The right wall of a ward cart's chassis stands with its inner face 113 mm from the centre line; positions below are (forward of the rear axle, above the floor). It joins a floor sheet at height 142 that turns up to height 300 at -150, climbs from 385 to height 258 at 445 and runs on to 605, two 20 mm square cross tubes centred at (-45, 405) and (455, 405), the front beam's top at (570, 217), and an axle boss with an 18 mm spigot at (0, 130), whose arm is lined up for welding by a pin through its 5.5 mm hole at (-43, 100) and this wall; a 38 mm motor passes at (59, 171), two connectors with 10 mm necks sit at (5, 350) and (505, 350), and the body rests at height 435 on M4 screws at 0, 205 and 410, 127 mm from the centre line, its bonnet, on 2 mm of foam, falling 0.19 per mm from 455. The rear wheel, 245 mm out, brings up to 270 N, the battery inside needs air, and two walls are made a year.

One sheet has to tie axle, rack and body together, so I cut it from 1 mm DC01 steel by laser, fold it and weld it in. The wheel's overhang levers its load up to 270 x (245 + 114) / 228 = 425 N at this wall. On the 18 mm spigot that is 24 MPa, so 1 mm is enough. The wall reaches down to height 90 round the axle and leaves 31 mm of metal under the hole.

The top edge folds outward into a 28 mm flange, which stiffens it and holds pressed-in M4 nuts for the body. A second, sloping flange further forward carries the bonnet. The cross tubes pass through 20.3 mm square openings, which locate them for welding. The motor's opening is 50 mm, so the motor goes through with 6 mm all round. Large rounded vents air the battery; they stop at height 400 and leave a strip 35 mm deep under the flange.

The part in CadQuery (millimetres):

```python
"""Right tub wall."""

import math
import cadquery as cq

TUB_T = 1
BEND_R = 1
CLEAR = {3: 3.4, 4: 4.5, 5: 5.5, 6: 6.6}
CLINCH = {4: (7.9, 5.4), 5: (8.7, 6.4)}  # self-clinching nuts: body, shank
TYRE_R = 130
AXLE_Z = TYRE_R
BEAM = 25
BEAM_Z = 192
MOTOR_X, MOTOR_RISE, GEARBOX_Y = 72, 35, 134
STAY_X = -52
BOSS_L = 20
BOSS_SPIGOT = 18
TUB_Y = GEARBOX_Y - BOSS_L - TUB_T  # inside of the walls
TUB_REAR, TUB_FRONT, FLOOR_Z, SHELF_Z = -150, 605, 142, 258
FLOOR_STEP = [(385, FLOOR_Z), (412, 232), (445, SHELF_Z)]
WEB = [(-72, 90), (60, 90), (120, FLOOR_Z - 3)]  # carries the rear axle
TOWER_X = 482
MOTOR_OPENING = 50
TUBE = 20
CROSS_Z = 395
FLANGE_X, FLANGE_W, REST_X = (-70, 435), 28, 500  # the body is screwed to the flanges, and its bonnet lies on the rests
VENTS, VENT_TOP = [(35, 135, 330), (160, 365, 258), (300, 430, 300)], 400  # from x, to x, lower edge
PAD_T = 2
M8_X = (5, 505)
M8_Z = 350
M8_NECK = 10
REAR_WALL_Z = 300
TOP_Z = 435
BONNET_X, BONNET_FALL = 455, 0.19
DECK_SCREWS = [(x, -(TUB_Y + 14)) for x in (0, 205, 410)]
POST_X = (-45, 455)


def top_z(x):
    return TOP_Z - BONNET_FALL * max(x - BONNET_X, 0)


def on_gearbox(x):
    """A place on the wall, x along the gearbox from the axle."""
    rise = math.radians(MOTOR_RISE)
    return x * math.cos(rise), AXLE_Z + x * math.sin(rise)


BONNET_FACE = cq.Vector(BONNET_FALL, 0, 1).normalized()
rest_z = lambda x: top_z(x) - PAD_T / BONNET_FACE.z

y, (rear, front), low = -TUB_Y, FLANGE_X, TOP_Z - 8
rest = [(x, rest_z(x)) for x in (TUB_FRONT, REST_X)]
outline = [
    (rear, TOP_Z), (rear, low),
    (TUB_REAR - 3, REAR_WALL_Z + 3), (TUB_REAR - 3, FLOOR_Z - 3),
    *WEB,
    *[(x + 2, z - 3) for x, z in FLOOR_STEP],
    (TOWER_X, SHELF_Z - 3), (TOWER_X, BEAM_Z + BEAM),
    (TUB_FRONT - 8 * BONNET_FALL, BEAM_Z + BEAM), (TUB_FRONT - 8 * BONNET_FALL, rest[0][1] - 8),
    *rest,
    (REST_X - 8 * BONNET_FALL, rest[1][1] - 8),
    (POST_X[1] + 15, low), (front, low), (front, TOP_Z),
]
flanges = [
    ([(rear, TOP_Z), (front, TOP_Z)], cq.Vector(0, 0, 1)),
    (rest, BONNET_FACE),
]


def wall():
    """The inside face of the wall; its normal points outward."""
    return cq.Workplane("XZ", origin=(0, y, 0))


def pierce(body, places, diameter):
    """Round holes through the wall, one at each place."""
    return body.cut(wall().pushPoints(places).circle(diameter / 2).extrude(4, both=True))


piece = wall().polyline(outline).close().extrude(TUB_T)
for (a, b), up in flanges:
    under = [(x - up.x * TUB_T, z - up.z * TUB_T) for x, z in (a, b)]
    piece = piece.union(wall().polyline([a, b, under[1], under[0]]).close().extrude(FLANGE_W))
    inside = ((under[0][0] + under[1][0]) / 2, y - TUB_T, (under[0][1] + under[1][1]) / 2)
    outside = ((a[0] + b[0]) / 2, y, (a[1] + b[1]) / 2)
    piece = piece.edges(cq.selectors.NearestToPointSelector(inside)).fillet(BEND_R)
    piece = piece.edges(cq.selectors.NearestToPointSelector(outside)).fillet(BEND_R + TUB_T)

piece = pierce(piece, [on_gearbox(0)], BOSS_SPIGOT + 0.2)
piece = pierce(piece, [on_gearbox(MOTOR_X)], MOTOR_OPENING)
piece = pierce(piece, [on_gearbox(STAY_X)], CLEAR[5])  # a pin through it clocks the torque arm for welding
piece = pierce(piece, [(x, M8_Z) for x in M8_X], M8_NECK + 0.2)
piece = piece.cut(
    cq.Workplane("XY", origin=(0, 0, TOP_Z - TUB_T))
    .pushPoints(DECK_SCREWS)
    .circle(CLINCH[4][1] / 2)
    .extrude(4, both=True)
)

posts = (
    wall()
    .pushPoints([(x, CROSS_Z + TUBE / 2) for x in POST_X])
    .rect(TUBE + 0.3, TUBE + 0.3)
    .extrude(4, both=True)
    .edges("|Y")
    .fillet(2)
)
# airs the battery and the board
vents = [
    wall()
    .center((x0 + x1) / 2, (z + VENT_TOP) / 2)
    .rect(x1 - x0, VENT_TOP - z)
    .extrude(4, both=True)
    .edges("|Y")
    .fillet(30)
    for x0, x1, z in VENTS
]
joined = (
    vents[1]
    .union(vents[2])
    .edges(cq.selectors.NearestToPointSelector((VENTS[1][1], y, VENTS[2][2])))
    .fillet(10)  # where two vents run together
)
piece = piece.cut(posts).cut(vents[0]).cut(joined)

result = piece
```
